We need the frame plate of a rope fall arrester, 20,000 a year, for outdoor use in rain. All other pieces mount on it.

Positions are in mm from one datum, x toward the harness eye, y up:
- lever bolt, 8 mm hole: (-22.8, 7.8)
- anvil bolt, 7 mm hole: (6.1, -12.8); it bears on all but the last 0.6 mm at the back
- spring pin, 6 mm: (15.9, 3.5)
- rivet tail, 3.5 mm: (-37.3, -12.7)
- hook of 0.8 mm spring wire, 2.8 mm deep: (-36.3, 14.3)
- harness carabiner, 12 mm bar with a 20 mm sleeve, pulling at (48.5, 0), in a fall 24° below x
- release cord or carabiner, 12 mm: (-41, 0)

The lever's thumb tail ends at (-22.4, 36) and must stand 8 mm clear of the edge.

The static test puts 7.5 kN on the harness eye, 21 kN on each bolt and 6.5 kN on the pin.

The anvil bolt sets the thickness. In a 4 mm plate it bears on 3.4 mm: 21,000 / (7 x 3.4) = 880 MPa. I estimate that aluminium 7075-T6 bears about 1050 MPa there, to be confirmed by a pull test. A 3 mm plate would see 1250 MPa.

The outline wraps three arcs: 33.2 mm round the datum, 22.8 mm round the harness eye and 15 mm round the release eye. It leaves the thumb tail about 10 mm clear.

The harness eye is a rounded triangle that passes a 23 mm circle. The webs beside it are 10.7 mm wide, so the mean stress is 7,500 / (2 x 10.7 x 4) = 88 MPa. The release eye is 16 mm, with 7 mm of metal out to the plate's end.

The plate is blanked with both eyes, and its edges are rounded to 1 mm for rope and hands. The other holes are drilled afterwards, so they keep their full depth; the 1.3 and 3.6 mm ones are too small to punch in 4 mm. Anodising keeps the rain off.

The model, in OpenSCAD:

```openscad
// Rear plate.

$fn = 96;

REAR_T = 4;
EDGE_R = 1;  // on the outline and both eyes
EDGE_STEPS = 6;  // facets across the rounding of an edge
BODY_R = 33.2;
EYE_END_X = 35.2;
EYE_END_R = 22.8;
RELEASE_X = -41;
RELEASE_END_R = 15;
RELEASE_D = 16;
// corners of the eye, for an EN 362 carabiner
EYE_BASE_X = 31;
EYE_TIP_X = 48.8;
EYE_HALF = 12.8;
EYE_BASE_R = 15;
EYE_SIDE_R = 17.5;
EYE_CORNER_R = 5;
LEVER_AT = [-22.8, 7.8];
BOLT_SPAN = 35.5;
BOLT_ANGLE = -35.5;
ANVIL_AT = polar(BOLT_SPAN, BOLT_ANGLE, LEVER_AT);
CATCH_AT = [-37.3, -12.7];
AXLE_D = 8;  // hole for the lever bolt
ROPE_ANGLE = BOLT_ANGLE + 90;
PIN_ON_ANVIL = [19, 1.5];
PIN_AT = turned(PIN_ON_ANVIL[0], PIN_ON_ANVIL[1], ROPE_ANGLE, ANVIL_AT);
SHANK_D = 7;
RIVET_HOLE_D = 3.6;
PIN_D = 6;
COIL_R = 6.5;
FIXED_LEG = 13.5;
HOOK_HOLE_D = 1.3;
FIXED_HOOK = [-FIXED_LEG, COIL_R];
SPRING_HOLE_AT = turned(FIXED_HOOK[0], FIXED_HOOK[1], 0, LEVER_AT);
eps = 0.01;

function polar(radius, angle, about = [0, 0]) = about + radius * [cos(angle), sin(angle)];

function turned(x, y, angle, about = [0, 0]) = polar(y, angle + 90, polar(x, angle, about));

// A disc with both edges rounded.
module disc(r) {
    rotate_extrude($fn = 192)
        hull() {
            square([r - EDGE_R, REAR_T]);
            for (y = [EDGE_R, REAR_T - EDGE_R])
                translate([r - EDGE_R, y])
                    circle(EDGE_R, $fn = 4 * EDGE_STEPS);
        }
}

// The plate within a belt round the circles, each given as [x, y, r].
module belt(circles) {
    hull()
        for (c = circles)
            translate([c[0], c[1], 0])
                disc(c[2]);
}

module eye() {
    chord = [EYE_TIP_X - EYE_BASE_X, -EYE_HALF];
    middle = [EYE_BASE_X + EYE_TIP_X, EYE_HALF] / 2;
    inward = [chord[1], -chord[0]] / norm(chord);
    side_at = middle + inward * sqrt(pow(EYE_SIDE_R, 2) - pow(norm(chord) / 2, 2));
    base_x = EYE_BASE_X + sqrt(pow(EYE_BASE_R, 2) - pow(EYE_HALF, 2));

    offset(r = EYE_CORNER_R)
        intersection() {
            translate([base_x, 0])
                circle(EYE_BASE_R - EYE_CORNER_R);
            intersection_for(side = [-1, 1])
                translate([side_at[0], side * side_at[1]])
                    circle(EYE_SIDE_R - EYE_CORNER_R);
        }
}

// Cutter for a convex opening, flared to round its edge on both faces.
module rounded_opening() {
    translate([0, 0, -eps])
        linear_extrude(REAR_T + 2 * eps)
            children();
    for (side = [0, 1], i = [0 : EDGE_STEPS - 1])
        translate([0, 0, REAR_T / 2])
            mirror([0, 0, side])
                hull()
                    for (k = [i, i + 1]) {
                        angle = 90 * k / EDGE_STEPS;
                        translate([0, 0, REAR_T / 2 - EDGE_R + EDGE_R * sin(angle)])
                            linear_extrude(eps)
                                offset(delta = EDGE_R * (1 - cos(angle)))
                                    children();
                    }
}

module rear_plate() {
    difference() {
        belt([[EYE_END_X, 0, EYE_END_R], [0, 0, BODY_R], [RELEASE_X, 0, RELEASE_END_R]]);
        rounded_opening()
            eye();
        translate([RELEASE_X, 0, 0])
            rounded_opening()
                circle(d = RELEASE_D);
        for (hole = [
            [LEVER_AT, AXLE_D],
            [ANVIL_AT, SHANK_D],
            [PIN_AT, PIN_D],
            [CATCH_AT, RIVET_HOLE_D],
            [SPRING_HOLE_AT, HOOK_HOLE_D]
        ])
            translate([hole[0][0], hole[0][1], -eps])
                cylinder(d = hole[1], h = REAR_T + 2 * eps);
    }
}

rear_plate();
```
